- Tray that keeps a lithium pack in place inside a small robot, also in a fall.
- Datum: the pack's middle in plan; z = 0 is 0.5 above the backs of two servos, the lower limit.
- Pack: 51.5 × 18 × 20 high, lead at one long side. It may swell by 1.5 in its 18 width. It is lifted out upward by two fingers.
- Four metal tabs, 6.4 wide with round ends, have their undersides at z = 24.2 and 2.9 holes at x = ±24.7, y = ±13.6. M2.5 screws come down through them and end 3.2 below.
- Side walls at x = ±29.4. Controller parts ahead at y = −18.5. Behind the pack a cable connector, 28 wide and central, hangs down to z = 16.5; its near side is at y = 10.9.
- A cover hangs over the pack at z = 22.2.
- Load: 140 N from the pack in a fall. No screw end may reach the pack.
- 3,000 a year, and no slides in any tool.

A lithium pack needs smooth walls all round and a flame-retardant material, so this is a PC-ABS V0 moulding from a plain two-plate tool. Every wall has 1° of draft, and the tool parts at the rim.

The pocket is 53.2 × 20.4 at the rim. At the floor it is 19.7 wide, so the pack has 1.7 to swell. Walls are 1.5 and the floor 1.2.

A lug at each corner, 6.8 across, meets a tab's underside and holds a heat-set M2.5 insert in a blind hole 5 deep. The 3.2 of screw ends inside it. The insert bears on the tab itself, so no plastic is clamped. In a fall each lug takes 35 N, and it flares into the long wall to spread it.

Guides rise 0.9 beside the tabs and place the tray before the screws go in. Both long walls dip by 10 over a width of 39, for two fingers, the lead and the connector, which would hit a full-height wall. The tray fits either way round.

CAD program (FreeCAD, mm):

```python
"""Cell holder. z = 0 under its floor; it fits either way round. Its walls stop the pack on all four sides, and its lugs shut in the ends of the tabs' screws"""

import math
import FreeCAD as App
import Part
from FreeCAD import Vector

SHEET = 1.21
SERVO_H = 24.7
EAR_DROP = 3.8
DECK_TOP, WING_Z = 47.6, 94.4
HIP_CASE_Z = DECK_TOP - EAR_DROP
SHELL_X = 30.6
TAB_W = 6.4
TAB_X = 24.7
UPPER_TABS = (-11, 16.2)
CELL_L = 51.5
CELL_H = 20
CELL_Y = sum(UPPER_TABS) / 2
HOLDER_WALL, HOLDER_FLOOR, HOLDER_AIR, HOLDER_PLAY, DRAFT = 1.5, 1.2, 0.5, 0.2, 1  # air over the hip servos; play to the side plates
LUG_Y, LUG_D, LUG_H = UPPER_TABS[1] - CELL_Y, 6.8, 6.4
INSERT_D = 3.5
INSERT_HOLE_L = 5
GUIDE_T, GUIDE_RISE = 1.2, 0.9  # four guides stand up between the tabs
ROOM_L, ROOM_W, ROOM_R = CELL_L + 1.7, 2 * (LUG_Y - HOLDER_PLAY) - TAB_W, 1  # at the rim; at the floor the pack still has 1.7 to swell
SCALLOP_W, SCALLOP_H, SCALLOP_SLOPE, SCALLOP_R = 39, 10, 10, 2  # for two fingers, the pack's lead and the connector behind it
HOLDER_Z = HIP_CASE_Z + SERVO_H + HOLDER_AIR

HOLDER_RIM = HOLDER_FLOOR + CELL_H
LUG_TOP = WING_Z - SHEET - HOLDER_Z

half_l, half_w = ROOM_L / 2, ROOM_W / 2
outer_l, outer_w = half_l + HOLDER_WALL, half_w + HOLDER_WALL


def patch(half_x, half_y, radius, z):
    """The outline of a rectangle with round corners, centred on the z axis."""
    x, y = half_x - radius, half_y - radius
    k = radius * math.sqrt(0.5)
    return Part.Wire([
        Part.LineSegment(Vector(-x, -half_y, z), Vector(x, -half_y, z)).toShape(),
        Part.Arc(Vector(x, -half_y, z), Vector(x + k, -y - k, z), Vector(half_x, -y, z)).toShape(),
        Part.LineSegment(Vector(half_x, -y, z), Vector(half_x, y, z)).toShape(),
        Part.Arc(Vector(half_x, y, z), Vector(x + k, y + k, z), Vector(x, half_y, z)).toShape(),
        Part.LineSegment(Vector(x, half_y, z), Vector(-x, half_y, z)).toShape(),
        Part.Arc(Vector(-x, half_y, z), Vector(-x - k, y + k, z), Vector(-half_x, y, z)).toShape(),
        Part.LineSegment(Vector(-half_x, y, z), Vector(-half_x, -y, z)).toShape(),
        Part.Arc(Vector(-half_x, -y, z), Vector(-x - k, -y - k, z), Vector(-x, -half_y, z)).toShape(),
    ])


def corner(inset, z, turn=180):
    """The outline of a lug and the guide beside it; turn is the angle of the lug's arc."""
    radius = LUG_D / 2 - inset
    guide_end = SHELL_X - SHEET - HOLDER_PLAY - inset

    def on_arc(angle):
        a = math.radians(angle)
        return Vector(TAB_X + radius * math.cos(a), LUG_Y + radius * math.sin(a), z)

    start, end = on_arc(0), on_arc(turn)
    points = [
        end,
        Vector(end.x, half_w + inset, z),
        Vector(half_l + inset, half_w + inset, z),
        Vector(half_l + inset, half_w - GUIDE_T + inset, z),
        Vector(guide_end, half_w - GUIDE_T + inset, z),
        Vector(guide_end, half_w - inset, z),
        Vector(start.x, half_w - inset, z),
        start,
    ]
    edges = [Part.LineSegment(a, b).toShape() for a, b in zip(points, points[1:])]
    edges.append(Part.Arc(start, on_arc(turn / 2), end).toShape())
    return Part.Wire(edges)


def root(inset, z):
    """The outline of a lug's root; its arc runs on into the flare."""
    return corner(inset, z, 225)


def flare(inset, z):
    """The outline of the flare from the long wall to the lug."""
    x = SCALLOP_W / 2 - 2
    slope = math.atan2(LUG_Y - half_w, TAB_X - LUG_D / 2 - x)
    x += inset / math.sin(slope)
    a = Vector(x, half_w, z)
    b = Vector(TAB_X, half_w, z)
    c = Vector(TAB_X, half_w + (TAB_X - x) * math.tan(slope), z)
    return Part.makePolygon([a, b, c, a])


def drafted(outline, height, radius=0.0):
    """A prism from the holder's rim, up or down, that narrows away from it; radius rounds its lower end."""
    inset = abs(height) * math.tan(math.radians(DRAFT))
    end = HOLDER_RIM + height
    prism = Part.makeLoft([outline(0, HOLDER_RIM), outline(inset, end)], True, True)
    if radius:
        prism = prism.makeFillet(radius, [e for e in prism.Edges if abs(e.CenterOfMass.z - end) < 1e-3])
    return prism


# At each corner a lug under the tab, and a guide beside it
lug = drafted(corner, LUG_TOP + GUIDE_RISE - HOLDER_RIM)
# below the rim the lug flares into the long wall
root_h = LUG_TOP - LUG_H - HOLDER_RIM
lug = lug.multiFuse([drafted(root, root_h), drafted(flare, root_h)]).removeSplitter()
lug = lug.cut(Part.makeBox(SHELL_X, LUG_Y, GUIDE_RISE, Vector(0, half_w, LUG_TOP)))
lug = lug.cut(Part.makeCone(INSERT_D / 2 - 0.05, INSERT_D / 2, INSERT_HOLE_L, Vector(TAB_X, LUG_Y, LUG_TOP - INSERT_HOLE_L)))
lug = lug.removeSplitter()
lug = lug.makeChamfer(0.3, [
    e for e in lug.Edges
    if type(e.Curve) is Part.Circle
    and abs(e.Curve.Radius - INSERT_D / 2) < 1e-3
    and abs(e.CenterOfMass.z - LUG_TOP) < 1e-3
])
lugs = [lug, lug.mirror(Vector(0, 0, 0), Vector(1, 0, 0))]
lugs += [s.mirror(Vector(0, 0, 0), Vector(0, 1, 0)) for s in lugs]

# The tray
tray = drafted(lambda inset, z: patch(outer_l - inset, outer_w - inset, ROOM_R + HOLDER_WALL - inset, z), -HOLDER_RIM, HOLDER_WALL)
holder = tray.multiFuse(lugs).removeSplitter()
wall_y = outer_w - abs(root_h) * math.tan(math.radians(DRAFT))
holder = holder.makeFillet(HOLDER_WALL / 3, [
    e for e in holder.Edges
    if abs(e.CenterOfMass.z - (LUG_TOP - LUG_H)) < 1e-3
    and abs(abs(e.CenterOfMass.y) - wall_y) < 1e-3
])  # under the lugs
room = drafted(lambda inset, z: patch(half_l - inset, half_w - inset, ROOM_R - inset, z), -CELL_H, ROOM_R / 2)
holder = holder.cut(room)

# What is cut from the holder's long walls; the mould parts along it
scallop_z = HOLDER_RIM - SCALLOP_H
top_x = SCALLOP_W / 2
low_x = top_x - SCALLOP_H * math.tan(math.radians(SCALLOP_SLOPE))
scallop = Part.Face(Part.makePolygon([
    Vector(-top_x, -ROOM_W, HOLDER_RIM),
    Vector(-low_x, -ROOM_W, scallop_z),
    Vector(low_x, -ROOM_W, scallop_z),
    Vector(top_x, -ROOM_W, HOLDER_RIM),
    Vector(-top_x, -ROOM_W, HOLDER_RIM),
])).extrude(Vector(0, 2 * ROOM_W, 0))
scallop = scallop.makeFillet(SCALLOP_R, [
    e for e in scallop.Edges
    if abs(e.CenterOfMass.z - scallop_z) < 1e-3 and abs(e.CenterOfMass.y) < 1e-3
])
holder = holder.cut(scallop).removeSplitter()

result = holder
Part.show(result)
```
